The hub in the middle of an arm trainer's beam faces the patient. It needs a smooth cover over its metal block, belt and encoder. Datum: hub centre, x along the beam, y away from the patient, z up, in mm.

- Hub block: x = ±66, y from -52 to 45, z = ±18. M3 threads in both ends at y = -47.5, z = ±10.
- Shafts run out of both ends at y = ±25, z = 0, with 34 mm round buffers against the block.
- Belt strands at y = ±22, between z = -38 and -23, sinking up to 5.
- Encoder, 38 across, hangs on the z axis down to z = -87, and may show.
- The cover goes on last, from the patient's side, with shafts and belt in place.
- No sharp edges; wiped daily. Twenty a year.

The cover must slip over shafts and belt that are already there, so it is a box open to the rear, with openings that run out to its rear edge. Twenty a year can't pay for a mould, and the rounded shape has no flat pattern, so it is printed in PA12 with 2.5 mm walls and painted.

Inside it is 132.6 mm wide, 0.3 mm clear of the block at each end, and four M3 screws hold it at the block's ends. The block's own 132 mm would leave no play, and a print of this width can come out 0.4 mm too narrow, so it could jam on the block. At worst 0.2 mm of play is left in all, so the paint is kept off the inside of the end walls. The openings in both ends are 36 mm high, with 17 mm corner radii, and pass round the buffers with 1 mm to spare. Behind y = -25 they drop to z = -49, which leaves 6 mm under the belt at its lowest.

The floor lies at z = -69, and a 40 mm slot, open to the rear, lets the encoder's body through. Housing the encoder completely would make the cover about 20 mm deeper. The lower corners have 20 mm radii and the front edges 2 mm, for hands and cloths. The edges of the end openings, the slot and the rear rim are printed square, which the brief rules out on the finished cover, so they are sanded to a radius of about 0.5 mm before painting.

The model, in build123d:

```python
"""Hub cover."""

from build123d import *

SHAFT_Y = 25
HUB_X = 66
HUB_FRONT = -52
HUB_BACK = 45
HUB_COVER_SCREWS = [(-47.5, -10), (-47.5, 10)]
WALL, HUB_COVER_TOP, HUB_COVER_BOTTOM, HUB_COVER_R = 2.5, 21.5, -69, 20
HUB_COVER_PLAY = 0.3  # at each end of the block; no paint on the inside of the end walls
BELT_WINDOW = -49
CLEAR = {3: 3.4, 4: 4.5, 5: 5.5, 6: 6.6, 8: 9, 12: 12.5}
RIGHT = (1, 0, 0)
FORWARD = (0, -1, 0)


def aim(point, way):
    """A place at this point whose Z points that way."""
    return Location(Plane(point, z_dir=way))


def rounded(corners):
    """A face from (x, y) or (x, y, radius) corners."""
    face = Face(Wire.make_polygon([c[:2] for c in corners]))
    for x, y, radius in (c for c in corners if len(c) == 3 and c[2]):
        face = face.fillet_2d(radius, [face.vertices().sort_by_distance((x, y, 0))[0]])
    return face if face.normal_at().Z > 0 else -face


def drills(points, way, diameter, depth):
    """Holes that enter at these points and run that way."""
    return [aim(p, way) * Solid.make_cylinder(diameter / 2, depth) for p in points]


inside, front = HUB_X + HUB_COVER_PLAY, HUB_FRONT - 0.5 - WALL
x = inside + WALL
with BuildPart() as piece:
    extrude(Plane.XZ.offset(-HUB_BACK) * rounded([(-x, HUB_COVER_TOP, 3), (-x, HUB_COVER_BOTTOM, HUB_COVER_R), (x, HUB_COVER_BOTTOM, HUB_COVER_R), (x, HUB_COVER_TOP, 3)]), HUB_BACK - front, dir=FORWARD)
    fillet(piece.faces().sort_by(Axis.Y)[0].edges(), 2)
    room = [(-inside, HUB_COVER_TOP - WALL), (-inside, HUB_COVER_BOTTOM + WALL, HUB_COVER_R - WALL), (inside, HUB_COVER_BOTTOM + WALL, HUB_COVER_R - WALL), (inside, HUB_COVER_TOP - WALL)]
    extrude(Plane.XZ.offset(-HUB_BACK) * rounded(room), HUB_BACK - front - WALL, dir=FORWARD, mode=Mode.SUBTRACT)
    window = [(HUB_BACK, 18), (-SHAFT_Y - 18, 18, 17), (-SHAFT_Y - 18, -18, 17), (-SHAFT_Y, -18), (-SHAFT_Y, BELT_WINDOW, 3), (HUB_BACK, BELT_WINDOW)]
    extrude(Plane.YZ * rounded(window), 2 * x, both=True, mode=Mode.SUBTRACT)  # shafts and belt pass here
    with BuildSketch(Plane.XY.offset(HUB_COVER_BOTTOM)):
        with Locations((0, HUB_BACK / 2)):
            SlotCenterToCenter(HUB_BACK, 40, rotation=90)  # the encoder looks out here
    extrude(amount=WALL, mode=Mode.SUBTRACT)
    add(drills([(-x, y, z) for y, z in HUB_COVER_SCREWS], RIGHT, CLEAR[3], 2 * x), mode=Mode.SUBTRACT)

# The edges of the end openings, the slot and the rear rim are sanded to a radius of about 0.5 before painting
result = piece.part
```
